An operator lifts a creasing tool of up to 2 kg straight up out of its socket by hand, and this is what the fingers hold. The tool's flat top is 44 across and has an M8 thread 14 deep in its centre. A motor cover stands 35 behind that centre, so there must be space for fingers between. The part stays on the tool as it turns and travels. Dry workshop, sometimes with gloves; 120 a year.

Twenty newtons is nothing for an M8 thread, so fingers and not strength set the size. At 22 across, the knob leaves 24 mm to the cover, enough for a gloved finger. At 30 high it gives three fingers a hold.

For a straight pull the grip should not rely on friction alone, so the body widens from 18 at the foot to 22 at 10 mm up, and the fingers catch under the wider part. The top edge is rounded by 4 for the palm.

Knob and stud are one piece of 6061, turned and threaded from bar. There is no pressed-in stud to work loose on a head that is always moving. The stud is 12 long in a hole of 14, so it does not reach the bottom. Directly under the foot it has a groove 6 in diameter and 3 wide, so that the foot seats on the tool. In a thread that runs right up to the foot, neither die nor lathe tool can finish the last turn or two, and these jam in the mouth of the hole with the foot a millimetre or two short. The 9 of thread that remain are ample for twenty newtons. It is painted black.

The model, in FreeCAD:

```python
"""Tool knob."""

import math
import FreeCAD as App
import Part
from FreeCAD import Vector

KNOB = (22, 30)

d, high = KNOB
radius = 4  # rounding of the top edge

# Half section in the XZ plane
# The groove under the foot lets the thread run out, so that the foot seats
side = Part.makePolygon([
    Vector(d / 2 - radius, 0, high),
    Vector(0, 0, high),
    Vector(0, 0, -12),
    Vector(4, 0, -12),
    Vector(4, 0, -3),
    Vector(3, 0, -3),
    Vector(3, 0, 0),
    Vector((d - 4) / 2, 0, 0),
    Vector(d / 2, 0, 10),
    Vector(d / 2, 0, high - radius),
])
reach = radius * math.sqrt(0.5)
crown = Part.Arc(
    Vector(d / 2, 0, high - radius),
    Vector(d / 2 - radius + reach, 0, high - radius + reach),
    Vector(d / 2 - radius, 0, high),
).toShape()
profile = Part.Face(Part.Wire(side.Edges + [crown]))

knob = profile.revolve(Vector(0, 0, 0), Vector(0, 0, 1), 360)

result = knob
Part.show(result)
```
